A small servo needs a bottom shell that holds its control board and takes its case screws. Depths run down from the seam with the gear deck, and y from the middle of the 8 × 23.5 mm deck.

The shell goes on over a 7 mm motor that stands at y −7.22 and sticks out 10.2 mm below the seam. Two solder tabs, 0.7 mm long and 1.7 mm wide over both, point from the motor towards +y, and their wires come up to the board. The board measures 12.3 × 6.9 × 0.8 mm, spans y −2.8 to 9.5 with its underside at depth 3.3, and has parts on both faces. Deck ribs 7.04 mm apart over their outer faces reach 0.5 mm down. M1 screws at x ±3.1, y ±10.85 reach 2 mm down. A flat lead, 3 × 1 mm, leaves at the +y end at depth 2.0 in a soft sleeve 4.2 mm wide and 3.35 mm high, which the deck squeezes by 0.35 mm. Volume: 10,000 a year.

The screws need real threads in corners with only 0.36 mm of metal outside them, so this shell is milled from 6061-T6 like a small tray. Nearly all of it is cut from the seam side.

It is 5.2 mm high. The upper room is 7.1 mm wide, which leaves 0.45 mm walls and locates the shell on the deck's ribs with 0.03 mm a side. At depth 3.3 the room narrows to 6.3 mm. The two shelves carry the board's edges, silicone holds them down, and 1.4 mm stays free under it for parts and an insulating film, above a 0.5 mm floor.

The motor passes through a round 7.1 mm opening. A 2.4 mm notch runs on from it, so that the tabs and their wires pass when the shell is slipped on.

The lead's notch is 4.2 mm wide and open at the seam, so the lead can be laid in already soldered. The M1 threads are 2.6 mm long, more than the screws' 2 mm reach.

The part in CadQuery (millimetres):

```python
"""Lower case; z counts up from its underside, so the seam is at z = LOWER_H."""

import cadquery as cq


class Teeth:
    def __init__(self, module, count, shift, tip, thinning):
        self.module = module
        self.count = count
        self.shift = shift
        self.tip = tip
        self.thinning = thinning


SMALL_PINION = Teeth(0.2, 9, 0.25, 2.28, 0.01)
SMALL_WHEEL = Teeth(0.2, 32, -0.4, 6.64, 0.02)
THIRD_PINION = Teeth(0.25, 9, 0.2, 2.85, 0.01)
FOURTH_WHEEL = Teeth(0.25, 25, -0.2, 6.6, 0.01)
FOURTH_PINION = Teeth(0.3, 9, 0.25, 3.45, 0.01)
OUTPUT_GEAR = Teeth(0.3, 22, -0.25, 7, 0.005)


def centres(pinion, wheel):
    return pinion.module * ((pinion.count + wheel.count) / 2 + pinion.shift + wheel.shift)


OUTPUT_Y = 5.75
POST_C_Y = OUTPUT_Y - centres(FOURTH_PINION, OUTPUT_GEAR)
POST_B_Y = POST_C_Y - centres(THIRD_PINION, FOURTH_WHEEL)
POST_A_Y = POST_B_Y - centres(SMALL_PINION, SMALL_WHEEL)
CASE_W, CASE_L, CORNER_R = 8, 23.5, 1
INSIDE_W = 7.1
LOWER_H = 5.2
MOUTH = 0.15
SCREW_PITCH_X = 6.2
SCREW_PITCH_Y = 21.7
SCREW_D = 1
SCREW_LEAD = 0.25
CORNERS = [(1, 1), (-1, 1), (-1, -1), (1, -1)]
SCREWS = [(x * SCREW_PITCH_X / 2, y * SCREW_PITCH_Y / 2) for x, y in CORNERS]
POCKET_R = 1.6
FLOOR_T, SHELF_H, SHELF_W, CAVITY_TO = 0.5, 1.9, 6.3, 10.2
WIRE_NOTCH_W, WIRE_NOTCH_Y = 2.4, -2
LEAD_NOTCH_W, LEAD_NOTCH_FROM = 4.2, 2.2
THREAD_L, TAP_HOLE_L = 2.6, 3.3


def level(z):
    return cq.Workplane("XY", origin=(0, 0, z))


def rounded_strip(z, width, start, end, radius):
    """A block along the centre line, with round corners, standing on z."""
    return (
        level(z)
        .center(0, (start + end) / 2)
        .rect(width, end - start)
        .extrude(LOWER_H)
        .edges("|Z")
        .fillet(radius)
    )


def slot(width, start, end):
    """A slot along the centre line, between the centres of its two ends."""
    return (
        level(0)
        .center(0, (start + end) / 2)
        .slot2D(end - start + width, width, 90)
        .extrude(LOWER_H)
    )


def cavity():
    """The room in the lower case: round at the motor, square at the lead."""
    side = INSIDE_W / 2
    return (
        level(SHELF_H)
        .moveTo(side, POST_A_Y)
        .lineTo(side, CAVITY_TO - POCKET_R)
        .tangentArcPoint((-POCKET_R, POCKET_R))
        .lineTo(-side + POCKET_R, CAVITY_TO)
        .tangentArcPoint((-POCKET_R, -POCKET_R))
        .lineTo(-side, POST_A_Y)
        .threePointArc((0, POST_A_Y - side), (side, POST_A_Y))
        .close()
        .extrude(LOWER_H)
    )


case = rounded_strip(0, CASE_W, -CASE_L / 2, CASE_L / 2, CORNER_R)

# The board's room with its shelves
case = case.cut(cavity())
mouth = case.faces(">Z").val().innerWires()[0]
case = case.newObject(mouth.Edges()).chamfer(MOUTH)
case = case.cut(rounded_strip(FLOOR_T, SHELF_W, POST_A_Y, CAVITY_TO, POCKET_R))

# It slips over the motor, whose solder tabs and wires pass in a notch
case = case.cut(level(0).center(0, POST_A_Y).circle(INSIDE_W / 2).extrude(LOWER_H))
case = case.cut(slot(WIRE_NOTCH_W, POST_A_Y, WIRE_NOTCH_Y - WIRE_NOTCH_W / 2))
case = case.cut(
    level(LEAD_NOTCH_FROM)
    .center(0, CASE_L / 2)
    .box(LEAD_NOTCH_W, CASE_W, LOWER_H, centered=(True, True, False))
)

case = (
    case.copyWorkplane(level(LOWER_H))
    .pushPoints(SCREWS)
    .hole(SCREW_D, THREAD_L)
    .copyWorkplane(level(LOWER_H))
    .pushPoints(SCREWS)
    .hole(SCREW_D - SCREW_LEAD, TAP_HOLE_L)
)

result = case
```
